This rotor turns the lower part of an underwater arm about its own length, and the arm hangs from it.

- Datum: the middle of a vane chamber, 100 mm bore and 60 mm long.
- Bushes of 45 mm bore lie from 33 to 48 mm on each side. They let the rotor move 0.13 mm sideways. Beyond them, seals bear on the shaft, out to 60 mm on each side.
- Thrust rings of 56 mm diameter stand 0.05 mm proud of both chamber ends.
- A fixed abutment fills 44° of the chamber, down to a radius of 28.15 mm.
- Below, the next joint's flange has a hub 40 mm long, starting 61 mm from the datum. Under it is a well 64 mm across. The hub's keyway is on the vane's side, and faces along the next joint's axis.
- Fifteen lines of 4 mm pass through the middle.
- Loads: 400 N m of torque at 9 MPa, and 1,000 N m of bending where the flange begins.
- The flange must come off for service, and have no play.
- Sea water at the ends. Eight a year.

Bending decides the shaft. At 44.94 mm with a 22 mm bore, 1,000 N m gives 119 MPa, and 126 MPa together with the torque. The oil also pushes the rotor aside with up to 42 kN, which brings this to 136 MPa beside the hub. Stainless 316 yields at 205 and stands the sea. Fifteen lines packed tightly need 18 mm, so the bore leaves them room.

The flange sits on a 1:10 taper, drawn up by a lock nut on an M40 fine thread. The shaft has no slot for a lock washer, so the nut is set in thread-locking compound. This removes all play and still lets go. The key's seat starts 7 mm below the wide end. It faces along the next joint's axis, where that joint's moment hardly stresses the shaft.

One vane, 16 mm thick, grows out of a 56 mm hub with 11 mm root radii. Its tip stands 0.15 mm off the bore, more than the bushes' 0.13 mm, so only the seal touches. The seal's groove, 6.5 mm wide and 6 mm deep, runs round the tip and both ends. The hub is 59.84 mm long, which leaves 0.03 mm to each thrust ring.

It is turned, then vane, groove and key seat are milled.

The model, in FreeCAD:

```python
"""Large roll rotor."""

from math import sqrt

import FreeCAD as App
import Part
from FreeCAD import Vector

NUT_THREAD, NUT_THICK = 40, 9  # Lock nut KM8
RELIEF_UNDER, RELIEF_WIDTH = 2.3, 3  # DIN 76 undercut of a fine thread
RUN = 0.06
BORE, HUB, LENGTH, VANE, SEAL = 100, 56, 60, 16, (6.5, 6)
SHAFT, WAY, SPIGOT, LID = 45, 22, 18, 12
FLANGE, NECK, RECESS = 10, 26, 7
KEY, KEY_FLOOR = (8, 7, 28), 17.5
FLANGE_PILOT = 4
TAPER = 0.1  # on the diameter, of a roll rotor's end
ROTOR_GAP = 0.15  # over a vane's tip and under an abutment: the rotor moves in its bushes, and only the seals may touch
HUB_SEAL_PROUD, HUB_SEAL_PLAY, HUB_SEAL_LAP = 0.05, 0.03, 1


def turned(*corners):
    """Revolves corners (diameter, z) about z. A third number is a chamfer there."""
    points = [Vector(c[0] / 2, 0, c[1]) for c in corners]
    outline = []
    for i, (point, corner) in enumerate(zip(points, corners)):
        if len(corner) > 2:
            for other in (points[i - 1], points[(i + 1) % len(points)]):
                outline.append(point + (other - point).normalize() * corner[2])
        else:
            outline.append(point)
    section = Part.Face(Part.makePolygon(outline + outline[:1]))
    return section.revolve(Vector(0, 0, 0), Vector(0, 0, 1), 360)


def upright_slot(x, z, length, width, depth):
    """A round-ended slot along z, centred on height z, that runs from x outward."""
    r, half = width / 2, (length - width) / 2
    low, high = z - half, z + half
    edges = [
        Part.LineSegment(Vector(x, r, low), Vector(x, r, high)).toShape(),
        Part.Arc(Vector(x, r, high), Vector(x, 0, high + r), Vector(x, -r, high)).toShape(),
        Part.LineSegment(Vector(x, -r, high), Vector(x, -r, low)).toShape(),
        Part.Arc(Vector(x, -r, low), Vector(x, 0, low - r), Vector(x, r, low)).toShape(),
    ]
    return Part.Face(Part.Wire(edges)).extrude(Vector(depth, 0, 0))


def vane():
    """The hub and its one vane, which points along +x."""
    half = LENGTH / 2 - HUB_SEAL_PROUD - HUB_SEAL_PLAY
    tip, hub, side, r = BORE / 2 - ROTOR_GAP, HUB / 2, VANE / 2, VANE * 0.7
    tip_x = sqrt(tip**2 - side**2)

    # the fillet touches the vane's side and the hub
    centre = Vector(sqrt((hub + r)**2 - (side + r)**2), side + r, 0)
    inward = centre * (-1 / (hub + r))
    on_vane = Vector(centre.x, side, 0)
    on_hub = inward * -hub
    middle = centre + (inward + Vector(0, -1, 0)).normalize() * r

    def below(p):
        return Vector(p.x, -p.y, p.z)

    corner = Vector(tip_x, side, 0)
    outline = Part.Wire([
        Part.Arc(below(corner), Vector(tip, 0, 0), corner).toShape(),
        Part.LineSegment(corner, on_vane).toShape(),
        Part.Arc(on_vane, middle, on_hub).toShape(),
        Part.Arc(on_hub, Vector(-hub, 0, 0), below(on_hub)).toShape(),
        Part.Arc(below(on_hub), below(middle), below(on_vane)).toShape(),
        Part.LineSegment(below(on_vane), below(corner)).toShape(),
    ])
    outline.translate(Vector(0, 0, -half))
    body = Part.Face(outline).extrude(Vector(0, 0, 2 * half))

    width, depth = SEAL
    body = body.cut(Part.makeBox(BORE / 2 + depth, width, LENGTH, Vector(BORE / 2 - depth, -width / 2, -LENGTH / 2)))
    for z in (-LENGTH / 2, LENGTH / 2):
        body = body.cut(upright_slot(HUB / 2 - HUB_SEAL_LAP, z, 2 * depth, width, BORE))
    return body


drum_width = LENGTH + 2 * SPIGOT
fork_width = drum_width + 2 * (LID + 1)
taper_length = NECK + FLANGE + FLANGE_PILOT
key_drop = RECESS + KEY[2] / 2  # how far the middle of the key lies under the wide end of the taper

d, wide, top = SHAFT - RUN, -fork_width / 2, drum_width / 2 + LID + 1
seat = wide - taper_length
narrow, end, neck = seat + RELIEF_WIDTH, seat - NUT_THICK - 2, NUT_THREAD - RELIEF_UNDER

part = turned((WAY, end, 1), (NUT_THREAD, end, 1), (NUT_THREAD, seat), (neck, seat), (neck, narrow), (d - TAPER * (wide - narrow), narrow),
              (d, wide), (d, top, 1), (WAY, top, 1))
part = part.fuse(vane()).removeSplitter()
part = part.cut(Part.makeCylinder(WAY / 2, top - end, Vector(0, 0, end)))
# faces along the next joint's axis, where that joint's moment hardly stresses the shaft
part = part.cut(upright_slot(KEY_FLOOR, wide - key_drop, KEY[2], KEY[0], KEY[1]))

result = part.removeSplitter()
Part.show(result)
```
